- The visible half of a toy dog's right hind leg, which also closes a wheel drive.
- Datum: the hip axis, where it meets the joint with the inner half. The joint slopes outward by 0.14 mm per mm down the leg; the inner half has a lip 1.2 mm high there.
- Motor, 25 by 20 by 15 mm: its axis runs from 7.2 down, 1.6 back to 31.6 down, 7.0 back, 5.8 out. Its end bosses are 10 mm across at the upper end and 6 mm at the lower.
- Tyre, 26 mm: 56.9 down, 2.5 forward, on a wheel from 9.1 to 14.1 out. Its 2 mm axle ends 18 out. It must reach the floor with the leg 59° and 18° back of plumb.
- A loose-ended gear pin stops at 40.6 down, 8.9 back, 8.8 out.
- 2.3 mm screws arrive from inside at 10.5 up, 5 back; 13 down, 13 forward; 40.8 down, 3.4 forward. An M2 screw from outside, on the hip axis, clamps it to a floor 0.8 inward.
- Forced with 0.3 N·m; dropped 1 m. 100,000 a year.

This half is skin and gearbox at once, so I mould it in ABS with a 2 mm wall and let ribs and bosses grow from its inside. It takes the inner half's lip in a groove.

Two ribs stand just beyond the motor's ends and hold its end bosses from this side; a low third one carries the can's flat at its middle. The wheel turns in a round room of 26.8 mm, 0.4 mm clear of the tyre. The wall is cut away over a wide arc of the paw, because the tyre meets the floor at two leg angles 41° apart. In front this opening runs up to 150° from straight down the leg: stopped at 130°, it would leave beside the wheel's room about 0.8 mm of wall at the joint and none at the room's outer end, which is weak and sharp. At 150° about 1.1 mm is left. A boss beyond the wheel carries the axle's last 3.7 mm, so the wheel is held on both sides. A blade, 3 mm wide, ends 0.1 mm from the gear pin and keeps it from creeping out.

The three closing screws bite in blind 4.8 mm bosses, so their holes don't show outside. Sink marks would, if the pilots stopped soon after the screws' points: 4 to 7 mm of solid plastic would lie between their ends and the skin. So they run on to the 2 mm wall, and the ends of their core pins follow its slope. Ribs or a post thicker than that wall would mark it too, so the motor's ribs and the gear pin's blade are only 1.2 to 1.3 mm thick where they meet it. Only the hip's screw shows, sunk in a 4.9 mm well whose 1.5 mm floor it clamps. The thigh swells by 2 mm to a crease above the knee, for looks.

The model, in build123d:

```python
"""Right hind outer: from the hip axis at the joint, x runs down the leg, y forward and z out.

It is modelled as the left one, whose y runs back, and mirrored at the end.
"""

import math
from functools import cache
from typing import NamedTuple
from build123d import *

def sin(degrees):
    return math.sin(math.radians(degrees))


def cos(degrees):
    return math.cos(math.radians(degrees))


def tan(degrees):
    return math.tan(math.radians(degrees))


def polar(start, length, degrees):
    return start[0] + length * cos(degrees), start[1] + length * sin(degrees)


def bearing(a, b):
    return math.degrees(math.atan2(b[1] - a[1], b[0] - a[0]))


class Form(NamedTuple):
    """A sculpted body that lies along x and parts across z."""

    rows: tuple  # its sections: x, y from, y to, height above and below the parting, fullness (2 is an ellipse)
    start: tuple  # depth and fullness of the dome before the first row
    end: tuple  # and of the dome past the last
    soft: float  # length over which one row blends into the next
    splay: float = 0  # slope of the parting along x
    bow: float = 0  # its curve
    step: float = 2  # pitch of the net that carries the surface


WALL, RIB, DRAFT, CORE_DRAFT, SHELL_DRAFT = 2, 1.2, 0.75, 0.55, 1.5
LIP_HEIGHT, LIP_INSET, LIP_PLAY = 1.2, 1.05, 0.1  # stepped lip between two halves
FAR = 64  # ribs and bosses run out to the wall, which lies within this
SKIN_RIB = 1  # a rib's thickness at its tip; draft brings it to 1.2 or 1.3 at the visible wall, which a thicker one would sink
PLAY = 0.2  # between mouldings that move
PILOT_D, CLEAR_D, BOSS_D, WELL_D, WELL_WALL, SEAT = 1.9, 2.6, 4.8, 4.9, 1.1, 1.5
HIND_LEG = 57
TYRE_R = 13
SPINE = 55
HIND_TOE = 2.5
TORSO = Form((
    (4, -26, 25.5, 31, 31, 2.9), (18, -27.5, 29.5, 31, 31, 2.8), (38, -27, 26.5, 29, 29, 2.7), (54, -26.5, 28, 28.5, 28.5, 2.6),
), (27, 2.3), (29, 2.1), 4, step=2.2)
SHOULDER, HIP = (0, 0), (SPINE, 0)
DISH_FLOORS, DISH_R, DISH_SLOPE = (26.8, 24.2), 19, 0.6  # the flanks are dished behind the legs
HUB_Z = (23.8, 21.2)  # outer faces of the flanges of the shoulder and the hip hubs
HEAD = Form(((-17, -49.3, 49.3, 47, 29, 2.55), (-4, -49, 49, 46.5, 36, 2.25), (8, -47, 47, 43, 39, 2.15)), (30, 2.3), (38.5, 1.95), 5)
SWELLS = ((-8.5, 0, 12, 16, 0.205, 2.8), (-22, 0, 13, 19, 0.15, 2), (-46, 0, 12, 16, 0.42, 2), (-27, 37, 15, 14, 0.13, 2))
SMILE, CHIN_FOLD = (-23.5, 2.5, 23, 1.4), (-32, 7, 13, 0.7)  # x in the middle, lift at the ends, half length, depth
EYE_CENTRE = (6.7, 28.3, 29)
EYE_OUT = 42
EYE_UP = 15
EYE_R = 16.4
EYE_BLEND = (12, -5)
HIND = Form((
    (4, -21.5, 17, 16, 5, 2.4), (17, -19.5, 18, 16.5, 6.5, 2.4), (29, -9.5, 19, 13, 8.5, 2.8), (38, -5, 20.5, 11.5, 10, 2.9),
    (44, -12, 18, 13, 11, 3.2), (52, -15.7, 15.5, 13.5, 13.5, 3.4),
), (21.5, 2), (15.5, 2), 2, splay=0.14)
HAUNCH, HAUNCH_RISE = (9, 0, 23.5, 18), 2  # the oval swell of the thigh, which ends in a crease: x, y, half length, half width
HIND_Z = 31.5
HIND_SCREWS = (((-10.5, 5), -1.6, 16), ((13, -13), 0, 16), ((40.8, -3.4), 3.8, 16))  # place, joint face, a depth past the wall
WHEEL_Z = 3.3
WHEEL_W = 5
WHEEL_WINDOW = (-150, -65, 5, 75)  # directions across the opening in a hind paw
HUB_LENGTH = 8
LEG_SEAT = 4.2
CUP_T = 1.5
MODULE = 0.5
PINION = 8
WHEEL_GEAR = 32
STAGE = MODULE * (PINION + WHEEL_GEAR) / 2
PIN_LENGTH = 12
AXLE_D = 2
MOTOR_D, MOTOR_FLATS, MOTOR_LENGTH, MOTOR_NOSE, MOTOR_TAIL, MOTOR_GAP = 20, 15, 25, (6, 1.6), (10, 2), 9.2
HIND_MOTOR_Z = 5.8
HIND_PIN_Z = -9
HIND_AXLE = (-7.6, 12.2)
HIND_FINAL = polar((0, 0), HIND_LEG, -HIND_TOE)
HIND_IDLER = polar(HIND_FINAL, STAGE, 140)
HIND_CROWN = polar(HIND_IDLER, STAGE, 150)
HIND_TRAIN = (HIND_CROWN, HIND_IDLER, HIND_FINAL, bearing(HIND_CROWN, (0, 0)))


def frame(origin, x_dir, z_dir):
    return Location(Plane(origin, x_dir, z_dir))


EYE = frame(
    EYE_CENTRE, (cos(EYE_UP), -sin(EYE_UP) * sin(EYE_OUT), -sin(EYE_UP) * cos(EYE_OUT)),
    (sin(EYE_UP), cos(EYE_UP) * sin(EYE_OUT), cos(EYE_UP) * cos(EYE_OUT)),
)
EYE_PLANE = Plane(EYE)


def ramp(t, soft):
    return max(t, 0) + soft * math.log1p(math.exp(-abs(t) / soft))


def bell(*shares, edge=2):
    return math.exp(-math.hypot(*shares) ** edge)


def fade(t):
    t = min(max(t, 0), 1)
    return 1 - t**3 * (10 - 15 * t + 6 * t * t)


def parting(form, x):
    return form.splay * x - form.bow * x * x


def row_at(form, x):
    row = form.rows[0][1:]
    for a, b in zip(form.rows, form.rows[1:]):
        share = (ramp(x - a[0], form.soft) - ramp(x - b[0], form.soft)) / (b[0] - a[0])
        row = [v + share * (q - p) for v, p, q in zip(row, a[1:], b[1:])]
    return row


def outside(form, side, x, y, z):
    """Whether a point, z from the parting, lies outside the drafted half on that side."""
    y0, y1, top, bottom, n = row_at(form, x)
    first, last, half, high = form.rows[0][0], form.rows[-1][0], (y1 - y0) / 2, top if side > 0 else bottom
    depth, m = form.start if x < (first + last) / 2 else form.end
    plan = (abs((y - y0) / half - 1) ** m + (max(first - x, x - last, 0) / depth) ** m) ** (1 / m)
    flat = n * (1 + (half / high / 1.6) ** 4) ** 0.25
    return plan**flat + (max(z, 0) / high) ** n + flat * tan(SHELL_DRAFT) * z / half > 1


def reach(form, side, start, way, far):
    """Where a line from inside meets the skin."""
    near = 0
    for _ in range(20):
        t = (near + far) / 2
        x, y, z = (a + t * b for a, b in zip(start, way))
        near, far = (near, t) if outside(form, side, x, y, z) else (t, far)
    return Vector(x, y, side * z + parting(form, x))


def skin_point(form, side, along, turn):
    """The point so far along the body's crest, and so many degrees to one side of it."""
    before, after = ramp(form.rows[0][0] - along, 3), ramp(along - form.rows[-1][0], 3)
    x = along + before - after
    y0, y1, top, bottom, _ = row_at(form, x)
    a, b = math.tan((after / form.end[0] - before / form.start[0]) / 2), tan(turn / 2)
    deep = (after * form.end[0] + before * form.start[0]) / (after + before)
    return reach(form, side, (x, (y0 + y1) / 2, 0), (2 * a * deep, b * (y1 - y0), (1 - a * a - b * b) * (top if side > 0 else bottom)), 2.5)


def with_features(p):
    """A point of the plain face, moved by muzzle, cheeks, smile, chin and eye socket."""
    y, z = abs(p.Y), p.Z
    z *= 1 + sum(
        rise * bell((p.X - up) / high, (p.Y - s * out) / wide, edge=edge) for up, out, high, wide, rise, edge in SWELLS
        for s in ((1, -1) if out else (1,))
    )
    for (x, lift, half, deep), power in ((SMILE, 3), (CHIN_FOLD, 2)):
        z -= deep * bell((p.X - x - lift * (y / half) ** power) / 2.4) * fade((y - half + 5) / 10) * (z > 20)
    q = EYE_PLANE.to_local_coords(Vector(p.X, y, z))
    r = math.hypot(q.X, q.Y)
    pressed = fade((r - EYE_R - 1) / (EYE_BLEND[0] + EYE_BLEND[1] * q.X / max(r, 1))) * fade((abs(q.Z) - 12) / 8)
    q = EYE_PLANE.from_local_coords(Vector(q.X, q.Y, q.Z * (1 - pressed)))
    return Vector(q.X, math.copysign(q.Y, p.Y), q.Z)


def dished(p):
    """A point of the plain flank, pressed in behind shoulder and thigh."""
    z = abs(p.Z)
    for (x, y), floor in zip((SHOULDER, HIP), DISH_FLOORS):
        z -= ramp(z - floor - DISH_SLOPE * ramp(math.hypot(p.X - x, p.Y - y) - DISH_R, 1.5), 0.9)
    return Vector(p.X, p.Y, math.copysign(z, p.Z))


def haunched(p):
    """A point of the plain thigh, raised more and more toward the crease above the knee."""
    x, y, long, wide = HAUNCH
    inside = fade((math.hypot((p.X - x) / long, (p.Y - y) / wide) - 0.86) / 0.24)
    grown = fade((x + long - 4 - p.X) / long) * fade((7 + parting(HIND, p.X) - p.Z) / 6)
    return Vector(p.X, p.Y, p.Z + HAUNCH_RISE * inside * grown)


@cache
def net(form, side):
    """Points over one half of a body, and a little way past its parting."""
    wrap = math.pi / 2 + math.atan(4 / min(row[3 if side > 0 else 4] for row in form.rows))
    first, last = form.rows[0][0] - wrap * form.start[0], form.rows[-1][0] + wrap * form.end[0]
    n, m = round((last - first) / form.step), round(wrap * max(row[2] - row[1] for row in form.rows) / form.step)
    touch = dished if form == TORSO else {(HEAD, 1): with_features, (HIND, 1): haunched}.get((form, side), Vector)
    return [[
        touch(skin_point(form, side, first + (last - first) * i / n, math.degrees(wrap) * (2 * j / m - 1))) for j in range(m + 1)
    ] for i in range(n + 1)]


def above(form, side, lift):
    """All that lies on one side of the parting, from lift on."""
    ends = [(x, parting(form, x) + side * lift) for x in (-110, 130)]
    with BuildPart() as room:
        with BuildSketch(Plane.XZ):
            with BuildLine():
                if form.bow:
                    Bezier(ends[0], (10, ends[0][1] + 120 * (form.splay + 220 * form.bow)), ends[1])
                else:
                    Line(*ends)
                Polyline(ends[1], (130, side * 200), (-110, side * 200), ends[0])
            make_face()
        extrude(amount=100, both=True)
    return room.solid()


@cache
def sculpt(form, side, wall=0, lift=-0.5):
    """One half of a body as a solid; with wall, the room inside it."""
    points = net(form, side)

    def moved_in(i, j):
        near = [points[min(max(i + a, 0), len(points) - 1)][min(max(j + b, 0), len(points[0]) - 1)] for a, b in ((1, 0), (-1, 0), (0, 1), (0, -1))]
        return points[i][j] - (near[0] - near[1]).cross(near[2] - near[3]).normalized() * side * wall

    grid = [[moved_in(i, j) for j in range(len(points[0]))] for i in range(len(points))]
    surface = Face.make_surface_from_array_of_points(grid, 0.06 if wall else 0.02, min_deg=3)
    return min(above(form, side, lift).split(surface, Keep.ALL), key=lambda solid: solid.volume)


@cache
def rim(form, inset):
    """An upright prism on a body's outline, moved in by inset."""
    first, last = form.rows[0][0], form.rows[-1][0]
    stations = [(first + (last - first) * k / 24, 90) for k in range(1, 24)]
    stations += [(last, 90 - 7.5 * k) for k in range(25)] + [(x, -90) for x, _ in stations[::-1]] + [(first, -90 - 7.5 * k) for k in range(25)]
    points = []
    for x, way in stations:
        y0, y1 = row_at(form, x)[:2]
        p = reach(form, 1, (x, (y0 + y1) / 2, 0), (cos(way) * (form.end if x == last else form.start)[0], sin(way) * (y1 - y0) / 2, 0), 2)
        if not points or math.dist(points[-1], (p.X, p.Y, -FAR)) > 1.2:
            points.append(Vector(p.X, p.Y, -FAR))
    line = Edge.make_spline(points[:-1] if (points[0] - points[-1]).length < 1.2 else points, periodic=True)
    moved = [line.position_at(k / 90) + line.tangent_at(k / 90).cross(Vector(0, 0, inset)) for k in range(90)]
    return Solid.extrude(Face(Wire(Edge.make_spline(moved, periodic=True))), (0, 0, 2 * FAR))


def shell(form, side, inside, tongue):
    """A half shell with its lip, and with those parts of inside (bosses, ribs) that lie within it."""
    with BuildPart() as room:
        add(sculpt(form, side, WALL, -1.7))
        add(above(form, -side, LIP_HEIGHT if tongue else 0))
        add(inside, mode=Mode.SUBTRACT)
    with BuildPart() as half:
        add(sculpt(form, side, 0, 0 if tongue else -0.5))
        add(rim(form, LIP_INSET) & above(form, -side, -0.4))
        add(room.part, mode=Mode.SUBTRACT)
        if not tongue:
            groove = rim(form, LIP_INSET - LIP_PLAY) - rim(form, WALL + 0.4)
            add(groove & above(form, -side, -LIP_HEIGHT - LIP_PLAY), mode=Mode.SUBTRACT)
    return half.part


def peg(place, root, tip, d, draft=DRAFT):
    """A boss, pin or hole along z that is d across at its tip and widens to its root."""
    height, base = abs(tip - root), Plane((*place, root), z_dir=(0, 0, tip - root))
    return Solid.make_cone(d / 2 + height * tan(draft), d / 2, height, base) if draft else Solid.make_cylinder(d / 2, height, base)


def bore(place, z0, z1, d):
    return peg(place, z0, z1, d, 0)


def wedge(corners, root, tip, draft=DRAFT):
    """A block along z whose outline at the tip has those corners, and which widens to its root."""
    outline = Wire.make_polygon([(*c, tip) for c in corners])
    wider = outline.offset_2d(abs(tip - root) * tan(draft), Kind.INTERSECTION).translate((0, 0, root - tip))
    return Solid.make_loft([outline, wider], ruled=True)


def rib(a, b, root, tip, thickness=RIB):
    way = bearing(a, b)
    return wedge([polar(p, thickness / 2, way + s) for p, s in ((a, -90), (b, -90), (b, 90), (a, 90))], root, tip)


def well_tubes(screws, side):
    return [peg(place, side * FAR, joint, WELL_D + 2 * WELL_WALL) for place, joint, _ in screws]


def wells(screws, side, more=0):
    """The sunk holes in which the screws' heads lie."""
    return [peg(place, side * FAR, joint + side * (SEAT - more), WELL_D + 2 * more) for place, joint, _ in screws]


def clearances(screws, side):
    return [bore(place, joint - side * 0.5, joint + side * (SEAT + 0.5), CLEAR_D) for place, joint, _ in screws]


def bosses(screws, side):
    return [peg(place, side * FAR, joint, BOSS_D) for place, joint, _ in screws]


def cored(place, mouth, end, d=PILOT_D):
    """A hole along z that is d across at its mouth and narrows to its end."""
    return peg(place, mouth, end, d - 2 * abs(end - mouth) * tan(CORE_DRAFT), CORE_DRAFT)


def pilots(screws, side):
    return [cored(place, joint - side * 0.1, joint + side * depth) for place, joint, depth in screws]


def leg_hub(parting_z, hub_z):
    """Where a leg seats on its hub and where the hub ends, from the leg's parting."""
    return hub_z + LEG_SEAT - parting_z, hub_z + HUB_LENGTH - parting_z


HIND_HUB = leg_hub(HIND_Z, HUB_Z[1])
HIND_HUB_SCREW = (((0, 0), HIND_HUB[1] + CUP_T, 0),)


def motor_place(train):
    """The middle of the motor's front face; z along its shaft, x toward the crown gear's disc."""
    crown, _, _, way = train
    return frame((*polar(crown, MOTOR_GAP, way), 0), (0, 0, -1), (-cos(way), -sin(way), 0))


def motor_cradles(train, root, half_width):
    """Ribs beyond the can's two ends, and one at its middle, which the motor's room cuts down to the can's flat."""
    crown, _, _, way = train
    middles = [polar(crown, MOTOR_GAP + along, way) for along in (-0.8, MOTOR_LENGTH / 2, MOTOR_LENGTH + 0.8)]
    return [rib(polar(p, half_width, way - 90), polar(p, half_width, way + 90), root, 0, SKIN_RIB) for p in middles]


def motor_room(train):
    flat, rear = MOTOR_FLATS / 2 + 0.1, -MOTOR_LENGTH - 0.1
    ends = Rot(90, 0, 0) * wedge([(0, 0.2), (-flat, 0.1), (-flat, rear), (0, rear - 0.1), (flat, rear), (flat, 0.1)], -20, 20, 0)
    body = bore((0, 0), 1, rear - 1, MOTOR_D + PLAY) & ends
    return motor_place(train) * (body + bore((0, 0), 0, 2, MOTOR_NOSE[0] + 0.1) + bore((0, 0), -20, -MOTOR_LENGTH - 2.1, MOTOR_TAIL[0] + 0.1))


def wheel_slot(side):
    inner = HIND_MOTOR_Z + WHEEL_Z
    if side < 0:
        return peg(HIND_FINAL, inner + 8, inner - 0.6, 2 * TYRE_R + 0.8)
    window = wedge([HIND_FINAL, *(polar(HIND_FINAL, 20, way) for way in WHEEL_WINDOW)], 0, inner + WHEEL_W + 0.6)
    return peg(HIND_FINAL, 0, inner + WHEEL_W + 0.6, 2 * TYRE_R + 0.8) + window - bore(HIND_FINAL, -1, 30, 7)


@cache
def make_left_hind_outer():
    """The two halves of a hind leg are also the case of its wheel's drive"""
    drive = Pos(0, 0, HIND_MOTOR_Z)
    inside = [
        *motor_cradles(HIND_TRAIN, FAR, 6.4),
        rib(*(polar(HIND_CROWN, 1.5, way) for way in (180, 0)), FAR, HIND_PIN_Z + PIN_LENGTH + 0.1, SKIN_RIB),
        peg(HIND_FINAL, FAR, WHEEL_Z + WHEEL_W + PLAY, 5),
    ]
    inside = [drive * solid for solid in inside]
    # Cored before they join the shell, so that each pilot ends on the inner face of its wall
    posts = [boss - pilot for boss, pilot in zip(bosses(HIND_SCREWS, 1), pilots(HIND_SCREWS, 1))]
    with BuildPart() as leg:
        add(shell(HIND, 1, [*inside, *well_tubes(HIND_HUB_SCREW, 1), *posts], tongue=False))
        add([
            *wells(HIND_HUB_SCREW, 1), *clearances(HIND_HUB_SCREW, 1), wheel_slot(1), drive * motor_room(HIND_TRAIN),
        ], mode=Mode.SUBTRACT)
        add(drive * cored(HIND_FINAL, WHEEL_Z + WHEEL_W, HIND_AXLE[1] + PLAY, AXLE_D + 0.2), mode=Mode.SUBTRACT)
    return leg.part


part = make_left_hind_outer()

with BuildPart() as other:
    add(part.mirror(Plane.XZ))

result = other.part
```
